Requirements for the plate behind a sealed keypad, on the formed plastic cover of a laboratory instrument. Datum: the centre of the display, on the plate's front; x right, y up.

- Seat: a rebate in the cover, 90.6 × 64.6 with 4.3 corners, 0.6 deep, centred at y -7. The plastic wall behind it varies in thickness.
- Front: a film is stuck on. Its four embossed key pillows, 13 across, stand at x ±10 and ±30, y -24, and must be free to bend.
- A window pane 1 mm thick hangs behind the film: 76 × 28, with a tongue 7 wide centred at x 31 that reaches y 22.5.
- Behind: a circuit board, held at x ±40, y 20.5 and -34.5, with its face 10 behind the plate's front. Keys travel 0.25 and take 3.5 N, so this distance must not depend on the cover.
- 100 a year.

With only 0.25 mm of key travel, film and board need one common reference. This plate is it: the board hangs from the plate on standoffs, and the formed wall has no part in the distance.

I cut it by laser from 1.21 mm aluminium sheet and anodise it. The 1 mm pane fits within that thickness. The outline is 90 × 64 with 4 mm corners, which leaves 0.3 all round in the rebate.

Four 4.2 mm holes take standoffs that are pressed in flush with the front, so that the film lies flat over them. Their centres are only 4.5 mm from the top and bottom edges and 5 mm from the sides, where makers of such M3 standoffs ask for about 6: pressed in with the edges free, they would bulge the sheet and hold less well. The board fixes their places and the rebate the outline, so I have them pressed in with the plate lying front up in a steel nest. It fits closely round the outline and also fills the tongue's cut-out, 5.1 mm from the nearest centre. Its edges stand 1 mm high, less than the sheet, so that the press doesn't meet them. The key holes are 13 across, as wide as the pillows, so the film bends over its whole dome. The window cut-out follows the pane with 0.5 of play. The narrowest strip left is 2 mm, above the tongue; between keys and window there are 3 mm.

The model, in FreeCAD:

```python
"""Fascia plate."""

import FreeCAD as App
import Part
from FreeCAD import Vector

NUT_M3 = 4.2
LCD_WINDOW = (72, 24)
KEYS = [(x, -24) for x in (-30, -10, 10, 30)]
LAMP = (31, 19)
PILLOW_D = 13
LAMP_D = 3.5
PANE_LAP = 2
FASCIA = (90, 64)
FASCIA_T = 1.21
DISPLAY_HOLES = [(x, y) for x in (-40, 40) for y in (-34.5, 20.5)]  # near the edges: a steel nest backs outline and tongue cut-out while the standoffs are pressed in
DISPLAY_MIDDLE = -7


def rounded_box(width, height, radius, middle=0):
    box = Part.makeBox(width, height, FASCIA_T, Vector(-width / 2, middle - height / 2, -FASCIA_T))
    return box.makeFillet(radius, [e for e in box.Edges if e.BoundBox.ZLength > FASCIA_T / 2])


def cylinder(x, y, diameter):
    return Part.makeCylinder(diameter / 2, FASCIA_T, Vector(x, y, -FASCIA_T))


def pane_outline(play=0):
    width, height = (size + 2 * (PANE_LAP + play) for size in LCD_WINDOW)
    pane = rounded_box(width, height, 2 + play)
    tongue_w = LAMP_D + 2 * (PANE_LAP + play) - 0.5
    tongue = Part.makeBox(tongue_w, 10, FASCIA_T, Vector(LAMP[0] - tongue_w / 2, LAMP[1] - 10, -FASCIA_T))
    return pane.multiFuse([tongue, cylinder(LAMP[0], LAMP[1], tongue_w)]).removeSplitter()


def fascia_outline(play=0):
    width, height = (size + 2 * play for size in FASCIA)
    return rounded_box(width, height, 4 + play, DISPLAY_MIDDLE)


plate = fascia_outline().cut(pane_outline(0.5))
for x, y in KEYS:
    plate = plate.cut(cylinder(x, y, PILLOW_D))
for x, y in DISPLAY_HOLES:
    plate = plate.cut(cylinder(x, y, NUT_M3))

result = plate.removeSplitter()
Part.show(result)
```
